Warehouse crates have bar or rope handles up to 30 mm thick. A worn hoist picks them up with this part, one at each hand.

- It is held in a flat body 28 mm wide that ends 56 mm below the suspension point. The body's seat takes a 6 mm round section in a U, with legs 18 mm apart and the bend's centre 30 mm below that point.
- Load: 245 N in use and 435 N in a snag. A handle may sit on one side only, so half of the part must bear it all without a permanent set.
- The handle must go in easily with gloves on and stay in while the cord is briefly slack.
- It scrapes on crates and concrete, in damp air.
- Quantity: 400 a year.

One rod makes both prongs. It is bent into a hairpin whose loop fits the body's seat, and its two legs curl forward, so there is no weld in the load path.

The legs run straight to 82 mm below the suspension point, clear of the body. Then they curl through 170° at 28 mm radius, which gives 50 mm inside for a 30 mm handle and a gloved thumb. A straight 12 mm tip leans outward to guide the handle in and ends about 32 mm above the bottom of the curl while the legs are upright. Under load they are not: the curl's centre lies 82 mm below the suspension point and 31 mm ahead of it, so the hook swings by about 21° and its tip then stands 21 mm above the lowest point inside. That is more than half the thickness of a 30 mm handle, enough to keep a slack one in. A curl of 150° would leave only 11 mm there, which is too little. At 170° the mouth is still about 50 mm wide.

With the whole snag on one prong, bending in the leg is 435 × 28 / 21.2 = 575 MPa, and the direct pull adds 15 MPa. Mild steel would open. 42CrMo4, quenched and tempered, yields at about 900 MPa in this thickness. The rod is bent soft and hardened afterwards, then powder coated against damp.

The part in build123d (millimetres):

```python
"""Hook prongs."""

from functools import cache
from math import cos, radians, sin
from build123d import *

HOOK_T = 8.5
PRONG_D, PRONG_GAP, PRONG_TOP, PRONG_BEND_AT, PRONG_R, PRONG_SWEEP, PRONG_TIP = 6, 18, -30, -82, 28, 170, 12  # the sweep keeps a handle in when the hook swings under load


def polar(radius, angle, centre=(0, 0)):
    return centre[0] + radius * cos(radians(angle)), centre[1] + radius * sin(radians(angle))


PRONG_Z = HOOK_T - PRONG_D / 2


@cache
def make_hook_prongs():
    """One tempered rod: a hairpin whose two legs curl forward."""
    with BuildPart() as piece:
        with BuildLine() as rod:
            for x in (-PRONG_GAP / 2, PRONG_GAP / 2):
                curl = [(x, PRONG_BEND_AT - PRONG_R * sin(radians(a)), PRONG_Z + PRONG_R * (1 - cos(radians(a))))
                        for a in (0, PRONG_SWEEP / 2, PRONG_SWEEP)]
                Line((x, PRONG_TOP, PRONG_Z), curl[0])
                arc = ThreePointArc(curl)
                tip = Line(arc @ 1, arc @ 1 + (arc % 1) * PRONG_TIP)
            ThreePointArc([(*polar(PRONG_GAP / 2, a, (0, PRONG_TOP)), PRONG_Z) for a in (0, 90, 180)])
        with BuildSketch(Plane(tip @ 1, z_dir=tip % 1)):
            Circle(PRONG_D / 2)
        sweep(path=rod.wire())
    return piece.part


result = make_hook_prongs()
```
